- Carries a servo motor's rotor and drives a coupling: 10 N m peak, 4,500 rpm.
- Datum: flange face z 0, rearward positive.
- Coupling: 19 j6 from z −40 to a shoulder at z 0; key 6 × 6 × 30, 1.5 from the end; M6 centre thread, 16 deep.
- Load: 630 N radial at z −20, with 315 N inward.
- Opening in the front shield: 26 mm.
- Front bearing: 25 bore, z 12 to 27, circlip in front.
- Rotor rings: 24 bore, z 52 to 102, key 5 × 5 × 50; a 3 mm balance plate, 23.97 bore, at each end. All press on from the rear.
- Rear bearing: 17 bore, z 107 to 119, circlip behind.
- Resolver rotor: 12.7 bore, z 126 to 150, key 3 × 3 × 12 in line with the rings' key; M8 × 1 nut, 8 high.
- 5,000 a year.

C45 bar is strong enough without hardening. The relief at the coupling's shoulder is 18.5 across, and 630 N × 20 mm bends it to only 20 MPa.

The diameters fall both ways from a 31 mm collar between z 27 and 49, so every ring and bearing goes on from its own end. The collar stops the front bearing on one side and the first balance plate on the other. The rings' seat is 24.03, for a press fit. The bearing journals are 0.01 over their bores, and the resolver's seat is a sliding 12.68.

Steps at z 107 and 126 locate the rear bearing and the resolver. Reliefs 0.25 deep let the grinding wheel run out at the shoulders.

All three keyways lie in one line. They are milled in one setting, and they fix the resolver's angle to the magnets. Centres in both ends carry the shaft for grinding. The tail's has a 1.25 mm pilot hole, 3 deep from the end face. A bare cone would end in a point 2.6 deep, where the tip of the machine's centre can bottom before its flanks seat; the pilot runs 0.4 past that point.

The part in CadQuery (millimetres):

```python
"""Shaft."""

import math
import cadquery as cq

LEAD_IN = 0.5
FRONT_BEARING, REAR_BEARING = (25, 52, 15, 33.6), (17, 40, 12, 24.4)
FRONT_BEARING_AT, REAR_BEARING_AT = 12, 107
BEARING_FIT, FLOAT_PLAY = 0.01, 0.02        # journals k5; the resolver's rotor slides onto its seat
HUB_BACK = FRONT_BEARING_AT + FRONT_BEARING[2]
SPRING_FRONT = REAR_BEARING_AT + REAR_BEARING[2]
FRONT_CLIP, REAR_CLIP = (23.9, 1.3, 1.2, 3), (16.2, 1.1, 1, 2.3)
STACK_FRONT, SHEET_T, SHEETS = 52, 0.5, 100
STACK_L = SHEETS * SHEET_T
ROTOR_BORE = 24
CORE_FIT = 0.03
BALANCE_T = 3
RESOLVER_AT = 126
RESOLVER_L = 24
SHAFT_D, SHAFT_L, SHAFT_CHAMFER = 19, 40, 1
KEY_W, KEY_L, KEY_SET_BACK = 6, 30, 1.5
END_THREAD, END_THREAD_L, END_DRILL_L, END_SINK_D = 6, 16, 21, 9.6
COLLAR_D, TAIL_D = 31, 12.7
TAIL_THREAD = 8
TAIL_RELIEF_D = 6.6
TAIL_END = 162
RELIEF_W, RELIEF_DEPTH = 2, 0.25            # where the wheel runs out
TAIL_CENTRE_D = 3
TAIL_PILOT_D, TAIL_PILOT_L = 1.25, 3        # clears the tip of the machine's centre; its length counts from the end face
CORE_FRONT = STACK_FRONT - BALANCE_T
TAIL_STEP = RESOLVER_AT + RESOLVER_L - RELIEF_W
DRIVE_KEY = (KEY_W, KEY_L, KEY_SET_BACK + KEY_L / 2 - SHAFT_L, SHAFT_D, 3.5)
CORE_KEY = (5, STACK_L, STACK_FRONT + STACK_L / 2, ROTOR_BORE, 3)
RESOLVER_KEY = (3, 12, RESOLVER_AT + RESOLVER_L / 2, TAIL_D, 1.8)
KEYS = [DRIVE_KEY, CORE_KEY, RESOLVER_KEY]
KEY_FIT = 0.03
PITCH = {3: 0.5, 4: 0.7, 5: 0.8, 6: 1}


def tan(degrees):
    return math.tan(math.radians(degrees))


def half_section(corners):
    """The section (radius, z) of something round."""
    return cq.Workplane("XZ").polyline(corners).close()


def shaft_steps():
    """The shaft's lengths from its end rearward: (diameter, from, to)."""
    front, rear, core = FRONT_BEARING[0] + BEARING_FIT, REAR_BEARING[0] + BEARING_FIT, ROTOR_BORE + CORE_FIT
    return [(SHAFT_D, -SHAFT_L, 0), (front, 0, HUB_BACK), (COLLAR_D, HUB_BACK, CORE_FRONT), (core, CORE_FRONT, REAR_BEARING_AT),
            (rear, REAR_BEARING_AT, RESOLVER_AT), (TAIL_D - FLOAT_PLAY, RESOLVER_AT, TAIL_STEP), (TAIL_THREAD, TAIL_STEP, TAIL_END)]


def shaft_grooves():
    """Reliefs at the shoulders and the circlips' grooves: (diameter, from, to)."""
    steps = shaft_steps()
    return [*[(d - 2 * RELIEF_DEPTH, to - RELIEF_W, to) for d, _, to in steps[:2]],
            (steps[3][0] - 2 * RELIEF_DEPTH, CORE_FRONT, CORE_FRONT + RELIEF_W / 2),
            *[(d - 2 * RELIEF_DEPTH, start, start + RELIEF_W) for d, start, _ in steps[4:6]],
            (TAIL_RELIEF_D, TAIL_STEP, TAIL_STEP + RELIEF_W),
            (FRONT_CLIP[0], FRONT_BEARING_AT - FRONT_CLIP[1], FRONT_BEARING_AT), (REAR_CLIP[0], SPRING_FRONT, SPRING_FRONT + REAR_CLIP[1])]


def shaft_contour():
    """Corners (radius, z) from the shaft's end to its tail, each step with its lead-in."""
    corners = []
    for k, (d, start, to) in enumerate(shaft_steps()):
        c = SHAFT_CHAMFER if k == 0 else LEAD_IN + 0.2 * (d == TAIL_THREAD)
        corners += [(d / 2 - c, start), (d / 2, start + c)] if k <= 2 else [(d / 2, start)]
        corners += [(d / 2, to - c), (d / 2 - c, to)] if k >= 2 else [(d / 2, to)]
    return corners


shaft = half_section([(0, -SHAFT_L), *shaft_contour(), (0, TAIL_END)]).revolve(360, (0, 0, 0), (0, 1, 0))
for d, start, to in shaft_grooves():
    groove = half_section([(d / 2, start), (COLLAR_D, start), (COLLAR_D, to), (d / 2, to)])
    shaft = shaft.cut(groove.revolve(360, (0, 0, 0), (0, 1, 0)))
for width, length, middle, d, depth in KEYS:
    seat = cq.Plane(origin=(0, d / 2 - depth, middle), xDir=(0, 0, 1), normal=(0, 1, 0))
    shaft = shaft.cut(cq.Workplane(seat).slot2D(length, width - KEY_FIT).extrude(width))

# 60 degree centres in both ends, the front one tapped
core = (END_THREAD - PITCH[END_THREAD]) / 2
front_centre = half_section([(r, z - SHAFT_L) for r, z in (
    (0, 0), (END_SINK_D / 2, 0), (END_THREAD / 2, (END_SINK_D - END_THREAD) / 2 / tan(30)), (END_THREAD / 2, END_THREAD_L),
    (core, END_THREAD_L), (core, END_DRILL_L), (0, END_DRILL_L + core * tan(20)))])
shaft = shaft.cut(front_centre.revolve(360, (0, 0, 0), (0, 1, 0)))
pilot = TAIL_PILOT_D / 2
tail_centre = half_section([(0, TAIL_END), (0, TAIL_END - TAIL_PILOT_L - pilot * tan(30)), (pilot, TAIL_END - TAIL_PILOT_L),
                            (pilot, TAIL_END - (TAIL_CENTRE_D / 2 - pilot) / tan(30)), (TAIL_CENTRE_D / 2, TAIL_END)])
shaft = shaft.cut(tail_centre.revolve(360, (0, 0, 0), (0, 1, 0)))

result = shaft
```
